Needed: the plate that closes the rear of a robotic hand and carries the whole hand on its adapter. Datum is the plane where it meets the adapter, with the hand in front; fingers lie at 30, 150 and 270°.

- Adapter: recess 80 mm across and 8 mm deep. Three M5 cone-point screws point inward at 0, 120 and 240°, 4 mm behind the datum. A 3 mm dowel at radius 37, 60°, stands 4 mm up from the recess floor. Screw heads fill the recess out to radius 30, up to 2 mm behind the datum.
- Six M4-tapped spacers end 6 mm in front, 48.3 out and 13.5 either side of each finger line.
- Housing: rebate 6 mm deep, 42.5 and 62 mm to its faces, corners R4; tapping screws at radius 57.3 on the finger lines, heads 5.5 × 2.4 mm, which must not stand proud.
- Motor leads loop at the front plane near the axis and need room.
- Bending moment 7.5 N m. Ten a year.

The bending moment is small: over six screws at radius 50 it is 2 × 7.5 / (6 × 0.05) = 50 N on the worst one. So 6061 is enough, milled from front and rear, drilled from the side at 0, 120 and 240° for the adapter's screws, and anodised.

The plate is 6 mm thick and leaves 0.3 mm all round in the housing's rebate. Behind it stands a ring, 79.88 mm outside and 7.5 mm long, so the flat faces meet before the ring bottoms. Its 68 mm bore clears the adapter's screw heads. A 4 mm recess in front gives the leads room and leaves a 2 mm floor.

Three conical dimples sit 3.7 mm behind the datum, 0.3 mm nearer than the adapter's screws. The cone points therefore press on one flank and pull the faces together. A 3.2 mm hole takes the dowel, so the hand seats one way round only.

M4 countersinks face the rear, and the housing screws' heads lie in seats 2.6 mm deep.

CAD program (build123d, mm):

```python
"""Base plate."""

from math import cos, radians, sin
from build123d import *

FINGER_ANGLES = (30, 150, 270)
SIDES = (1, -1)
LEAD_IN = 0.3
CLEARANCE = {2: 2.2, 2.5: 2.7, 3: 3.4, 4: 4.5, 6: 6.6}
COUNTERSINK = {2: 5.5, 4: 9.2}
HOUSING_LONG = 44.5
HOUSING_SHORT = 64
HOUSING_SKIRT = 2
HOUSING_BOSS_R = 57.3
HOUSING_SEAT_D = 6
HOUSING_SEAT = 2.6
BASE_THICK, BASE_FLOOR, BASE_INSET, BASE_CORNER = 6, 2, HOUSING_SKIRT + 0.3, 4
SPIGOT_D, SPIGOT_BORE, SPIGOT_LENGTH, SPIGOT_PLAY = 80, 68, 7.5, 0.12
SPACER_AT = (48.3, 13.5)
SPACER_THREAD = 4
LOCK_ANGLES = (0, 120, 240)
LOCK_DEPTH = 4
DIMPLE_D, DIMPLE_PILOT, DIMPLE_DEPTH, DIMPLE_RISE = 4.6, 1.5, 3, 0.3  # the cone points bear on one flank and draw the spigot in
KEY_ANGLE = 60
KEY_HOLE_D = 3.2
KEY_HOLE_DEPTH = 4.5


def turned(point, angle):
    a = radians(angle)
    return (point[0] * cos(a) - point[1] * sin(a), point[0] * sin(a) + point[1] * cos(a))


def facing(point, direction):
    """A place whose Z points along direction: the mouth of a hole, or the seat of a screw."""
    return Plane(point, z_dir=direction).location


FLIP = Rot(180, 0, 0)
SPACER_HOLES = [Pos(SPACER_AT[0], s * SPACER_AT[1]) for s in SIDES]
HOUSING_HOLE = facing((HOUSING_BOSS_R, 0, 0), (0, 0, -1))
LOCK_HOLES = [Rot(0, 0, a) * facing((0, 0, -LOCK_DEPTH), (1, 0, 0)) for a in LOCK_ANGLES]
DIMPLES = [Pos(0, 0, DIMPLE_RISE) * p * Pos(0, 0, SPIGOT_D / 2) for p in LOCK_HOLES]
KEY = Pos(*turned(((SPIGOT_D + SPIGOT_BORE) / 4, 0), KEY_ANGLE))
KEY_HOLE = KEY * Pos(0, 0, -SPIGOT_LENGTH) * FLIP
UNDER = (Align.CENTER, Align.CENTER, Align.MAX)


def bore(d, depth):
    Cylinder(d / 2, depth, align=UNDER, mode=Mode.SUBTRACT)


def funnel(d, mouth):
    Cone(d / 2, mouth / 2, (mouth - d) / 2, align=UNDER, mode=Mode.SUBTRACT)


def seat(d, depth, lead_in=LEAD_IN):
    """A reamed hole with its lead-in."""
    bore(d, depth)
    funnel(d, d + 2 * lead_in)


def countersunk(d, depth):
    bore(CLEARANCE[d], depth)
    funnel(CLEARANCE[d], COUNTERSINK[d])


def six_sided(long, short, corner):
    """The housing's section: short faces toward the fingers, long ones between them."""
    half = (long - short / 2) / sin(radians(60))
    with BuildSketch() as outline:
        Polygon(*[turned((short, s * half), a) for a in FINGER_ANGLES for s in (-1, 1)], align=None)
        fillet(outline.vertices(), corner)
    return outline.sketch


with BuildPart() as plate:
    extrude(six_sided(HOUSING_LONG - BASE_INSET, HOUSING_SHORT - BASE_INSET, BASE_CORNER), BASE_THICK)
    Cylinder((SPIGOT_D - SPIGOT_PLAY) / 2, SPIGOT_LENGTH, align=UNDER)
    bore(SPIGOT_BORE, SPIGOT_LENGTH)
    with Locations((0, 0, BASE_THICK)):
        bore(SPIGOT_BORE, BASE_THICK - BASE_FLOOR)
    with Locations(*[Rot(0, 0, a) * p * FLIP for a in FINGER_ANGLES for p in SPACER_HOLES]):
        countersunk(SPACER_THREAD, BASE_THICK)
    with Locations(*[Rot(0, 0, a) * HOUSING_HOLE for a in FINGER_ANGLES]):
        bore(CLEARANCE[3], BASE_THICK)
        bore(HOUSING_SEAT_D, HOUSING_SEAT)
    with Locations(*DIMPLES):
        bore(DIMPLE_PILOT, DIMPLE_DEPTH)
        funnel(DIMPLE_PILOT, DIMPLE_D)
    with Locations(KEY_HOLE):
        seat(KEY_HOLE_D, KEY_HOLE_DEPTH)

result = plate.part
```
